- The large wheel of a spur pair inside a robot's forearm. It turns a hollow shaft that bends the wrist.
- Datum: front face of the ball bearing behind it, z = 0, flush with the housing's wall. The bearing's inner ring is 32 mm outside.
- Shaft: 25.008 mm outside, 15 mm bore; key 6 wide, 1.5 proud, from z 5 to 23.
- Pinion: module 2, 18 teeth, 20°, at 88 mm, face from z 3 to 25.
- A second shaft, 25 mm thick, passes at the same 88 mm. Another wheel starts at z 32.
- 86 Nm at peak, 31 Nm rated, about 1,500 rpm, reversing, in oil.
- Twenty are needed each year.

Module and distance give 2 × 88 / 2 − 18 = 70 teeth and a tip diameter of 144 mm, which passes the second shaft with 3.5 mm to spare.

The rim must not rub on the housing's wall, yet the wheel has to sit against the bearing. A hub 4 mm long and 32 mm across does both: it touches only the inner ring. The face is 20 mm wide, from z 4 to 24, inside the pinion's face and 8 mm short of the next wheel.

The bore is 24.98 mm, so the shrink fit has 0.028 mm of grip. That presses with about 72 MPa and carries some 170 Nm at a friction of 0.12, twice the peak. The keyway is a second safeguard. It runs through the hub and leaves 1.4 mm of wall at its corners there, where the key does not reach.

16MnCr5 is turned, broached, hobbed and carburised to 60 HRC, and then bore and flanks are ground.

The model, in CadQuery:

```python
"""A5 wheel. Here z = 0 is the rear face of the teeth, 4 ahead of the bearing's face, which is the brief's datum; the hub reaches back to z = -4."""

import math
import cadquery as cq

WRIST_MODULE = 2
WRIST_WHEEL = 70
SHRINK = 0.02  # off the bore of a keyed hub; shafts of 12 and 25 are 0.008 oversize, which adds to the grip. The hub is slid on at 170 C, which spares the bearings
BACKLASH = 0.06  # of the module, on each gear
KEY = (6, 4, 2.5)  # width, height, depth in the shaft; small low keys to DIN 6885-3 on the hollow shafts


def polar(r, angle):
    return r * math.cos(math.radians(angle)), r * math.sin(math.radians(angle))


def gear_outline(module, count):
    """Involute teeth of 20 degrees, one of them centred on +x."""
    pitch, backlash = module * count / 2, BACKLASH * module
    base, tip, root = pitch * math.cos(math.radians(20)), pitch + module, pitch - 1.25 * module
    involute = lambda r: math.tan(a := math.acos(base / r)) - a
    half = lambda r: math.degrees((math.pi * module / 2 - backlash) / (2 * pitch) + involute(pitch) - involute(r))
    radii = (root, (root + tip) / 2, tip)
    outline = cq.Workplane("XY")
    for k in range(count):
        a = 360 * k / count
        rise, fall = [polar(r, a - half(r)) for r in radii], [polar(r, a + half(r)) for r in radii[::-1]]
        outline = outline.lineTo(*rise[0]) if k else outline.moveTo(*rise[0])
        outline = outline.threePointArc(*rise[1:]).lineTo(*fall[0]).threePointArc(*fall[1:])
    return outline.close()


A5_HUB = 4
WHEEL_FACE = 20
module = WRIST_MODULE
count = WRIST_WHEEL
bore_d = 25
width = WHEEL_FACE
hub = A5_HUB

gear = (
    gear_outline(module, count)
    .extrude(width)
    .faces("<Z")
    .workplane()
    .circle(bore_d / 2 + 3.5)
    .extrude(hub)
    .faces(">Z")
    .workplane()
    .hole(bore_d - SHRINK)
    .edges(cq.selectors.RadiusNthSelector(0))
    .chamfer(0.3)
)

# A broached keyway in the hub along z
key_width, key_height, key_depth = KEY
keyway = cq.Workplane("XY", origin=(0, 0, -hub)).box(
    bore_d / 2 - key_depth + key_height + 0.3, key_width, hub + width, centered=(False, True, False)
)

result = gear.cut(keyway)
```
